- Carries two wheels, one on each side of a steering fork, and joins the fork's two sides at the bottom.
- Measured from the fork's middle: its steel sides are 5 thick, with inner faces at 35. Their holes are cut to suit the axle, and the joint is permanent.
- The wheels are centred at 82 on each side. Each has its own sealed bearings, a bore of 20 and a hub 60 long.
- A washer of 30 across and an M8 screw keep each wheel on, and the hub must not be clamped.
- Worst load: 2,000 N upward on one wheel, in a hard stop on uneven floor.
- Warehouse floor, dust and some damp. Yearly need: 150.

One bar through both fork sides is the simplest axle, and it ties the fork together as well. I turn it from bright S355 bar, which welds well, and plate it with the fork.

The middle stays at 25 for a length of 104. That gives each hub a shoulder at 52 from the centre, clear of the fork's outer face at 40. The journals are turned to 19.95 for the bore of 20 and are 60.4 long, so the end washer seats on the axle and leaves the hub 0.4 of play.

With 2,000 N at the wheel's centre, the journal's root sees 2,000 x 30 = 60 N m, or 77 N/mm². At the fork's face the moment is 84 N m, but on 25 mm that is only 55 N/mm². Both are far below 345, the yield of S355 at this thickness. Each end is tapped M8, 18 deep.

The model, in CadQuery:

```python
"""Front axle."""

import math
import cadquery as cq

SIDES = (-1, 1)  # left, right


def tan(degrees):
    return math.tan(math.radians(degrees))


PITCH = {3: 0.5, 4: 0.7, 5: 0.8, 6: 1, 8: 1.25, 10: 1.5, 12: 1.75, 16: 2, 22: 1.5}
AXLE_D = 20
FRONT_Y = 82
FRONT_HUB = 30
FRONT_AXLE_D = 25


def turned(d, length, edge=0.5):
    """A turned cylinder centred on the origin along z, with both end edges chamfered."""
    return cq.Workplane("XY").cylinder(length, d / 2).faces("<Z or >Z").edges().chamfer(edge)


def drilled_depth(d, depth):
    return depth + 3 * PITCH[d]


def tapped(d, depth):
    """Blind metric threads, drilled three pitches deeper."""
    core, deep = (d - PITCH[d]) / 2, drilled_depth(d, depth)
    return (
        cq.Workplane("XZ")
        .polyline([(0, 0), (d / 2, 0), (d / 2, depth), (core, depth), (core, deep), (0, deep + core / tan(59))])
        .close()
        .revolve(360, (0, 0, 0), (0, 1, 0))
    )


end = FRONT_Y + FRONT_HUB + 0.4
result = turned(AXLE_D - 0.05, 2 * end).union(turned(FRONT_AXLE_D, 2 * (FRONT_Y - FRONT_HUB)))
for s in SIDES:
    thread = tapped(8, 18)
    if s > 0:
        thread = thread.rotate((0, 0, 0), (1, 0, 0), 180)
    result = result.cut(thread.translate((0, 0, s * end)))
```
